A robot's base plate hangs on three M16 bolts under a welded frame that isn't machined, and its height at each bolt must be corrected by 0 to 6 mm until it is level. The correcting piece goes between a flat hanger, with a Ø25 hole for the bolt, and the flat back of a hardened seat ring, Ø44 outside and Ø19 inside. It must go in and out while the slackened bolt stays in place. Tightening then puts about 47 kN through it. Nothing may stand out more than 35 mm from the bolt's axis. 75 of the middle thickness are needed a year, in a dry hall where nobody repaints such a joint.

The bolt stays in, so the shim is a disc with a slot. The slot is 18 mm wide, which leaves 2 mm of play round the M16 bolt, and its round end is concentric with the disc, so the shim stops in the right place.

The disc is Ø60. It reaches 8 mm beyond the seat ring, which leaves a rim to pull. Between the ring and the hanger's Ø25 hole about 850 mm² bears, so 47 kN gives 55 MPa, well within what 304 takes without creeping. It also needs no paint, which would settle under the load and slacken the bolt.

This one is 3.04 mm thick, half the range, so a hanger can be corrected either way from it. It is laser-cut from sheet. The slot's tips have R2, and tumbling takes off the burr that would otherwise hold the joint open.

The model, in CadQuery:

```python
"""Hanger shim. Slides in round the slackened bolt; its slot opens toward +X."""

import cadquery as cq

SPACER_D = 60
SHIM_T = 3.04
SHIM_SLOT = 18
SHIM_TIP_R = 2

shim = (
    cq.Workplane("XY")
    .circle(SPACER_D / 2)
    .extrude(SHIM_T)
    .cut(
        cq.Workplane("XY")
        .center(SPACER_D / 2, 0)
        .slot2D(SPACER_D + SHIM_SLOT, SHIM_SLOT)
        .extrude(SHIM_T)
    )
    .edges("|Z")
    .edges(">X")
    .fillet(SHIM_TIP_R)
)

result = shim
```
